A 52 mm round spindle motor is gripped at two heights on a router's upright slide, and this piece is the lower grip, which also takes the lifting nut. All places are from the lifting screw's axis: spindle 60 mm in front; two 21 x 30 mm ball bushings at ±27 mm; a nut with a 22 mm body and a 42 mm flange, whose flats, 30 mm apart, face the bushings, hung from below by four M4 screws on a 32 mm circle; a fixed back plate 22 mm behind; and the upper grip's underside 39 mm above this one's. The cut presses the spindle sideways against this grip with 505 N and a stalled screw pulls with 1,200 N; the spindle must come out with a hand key, and the yearly need is 400.

Four bores must stay parallel and in place, so they are cut in one setting through a single 12 mm plate of 6061-T6, 80 x 115 mm. At 505 N the spindle's seat sees only 505 / (52 x 12) = 0.8 MPa.

A 1.5 mm slit runs from the left edge into the spindle bore, and one M5 screw from the front closes it. The screw stands 33 mm left of the axis, with 4.25 mm of metal on either side of its clearance hole. Slackening it and the upper grip's own screw frees the spindle.

The nut's body passes up through the plate. When the screw pulls down, the four M4 screws take 300 N each.

An M4 set screw from the rear holds each bushing. The wall outside the bushings is 2.5 mm, which is the price of an 80 mm width. The rear edge stops 2 mm short of the back plate.

The part in OpenSCAD (millimetres):

```openscad
// Lower clamp.

$fn = 96;
eps = 0.01;

PITCH = 0.8;  // M5
CLEARANCE = 5.5;  // M5
LEAD_IN = 0.5;
SLIT = 1.5;
NUT_BODY = 22;
NUT_BOLT_CIRCLE = 32;
SPINDLE_AHEAD = 60;
Z_W = 80;
Z_PLATE_T = 12;
Z_ROD_X = 27;
BUSH_D = 21;
CLAMP_FRONT = -95;
CLAMP_BACK = 20;
CLAMP_SCREW_X = -33;
SPINDLE_D = 52;
CORNER_R = 1;

FRONT = [90, 0, 0];
BACK = [-90, 0, 0];
SIDES = [-1, 1];

CLAMP_TO_SLIT = -SPINDLE_AHEAD - CLAMP_FRONT;
CLAMP_TAP = 47;

function tap_drill(size) = round((size - PITCH) * 10) / 10;
function drilled_depth(thread) = thread + 3 * PITCH;

// A hole down from the origin, with a 45 degree lead-in.
module hole(d, depth, lead = 0) {
    translate([0, 0, -depth])
        cylinder(d = d, h = depth + eps);
    if (lead > 0)
        translate([0, 0, -lead])
            cylinder(r1 = d / 2, r2 = d / 2 + lead + eps, h = lead + eps);
}

// Blind tapped hole: the drill goes three pitches past the thread.
module tapped(size, depth) {
    hole(size, depth);
    hole(tap_drill(size), drilled_depth(depth));
}

module through_plate(d, lead = 0) {
    translate([0, 0, Z_PLATE_T])
        hole(d, Z_PLATE_T + eps, lead);
}

module z_plate_outline(front, back) {
    translate([0, (front + back) / 2])
        offset(r = CORNER_R)
            square([Z_W - 2 * CORNER_R, back - front - 2 * CORNER_R], center = true);
}

module spindle_clamp(centre_d) {
    difference() {
        linear_extrude(Z_PLATE_T)
            z_plate_outline(CLAMP_FRONT, CLAMP_BACK);

        translate([0, -SPINDLE_AHEAD, 0])
            through_plate(SPINDLE_D, LEAD_IN);
        for (s = SIDES)
            translate([s * Z_ROD_X, 0, 0])
                through_plate(BUSH_D, LEAD_IN);
        through_plate(centre_d, LEAD_IN);

        // slit
        translate([-Z_W / 2 - eps, -SPINDLE_AHEAD - SLIT / 2, -eps])
            cube([Z_W / 2 + eps, SLIT, Z_PLATE_T + 2 * eps]);

        // clamp screw
        translate([CLAMP_SCREW_X, CLAMP_FRONT, Z_PLATE_T / 2])
            rotate(FRONT) {
                hole(CLEARANCE, CLAMP_TO_SLIT);
                tapped(5, CLAMP_TAP);
            }

        // set screws
        for (s = SIDES)
            translate([s * Z_ROD_X, CLAMP_BACK, Z_PLATE_T / 2])
                rotate(BACK)
                    hole(4, CLAMP_BACK);
    }
}

difference() {
    spindle_clamp(NUT_BODY);
    for (a = [45, 135, 225, 315])
        translate([NUT_BOLT_CIRCLE / 2 * cos(a), NUT_BOLT_CIRCLE / 2 * sin(a), 0])
            through_plate(4);
}
```
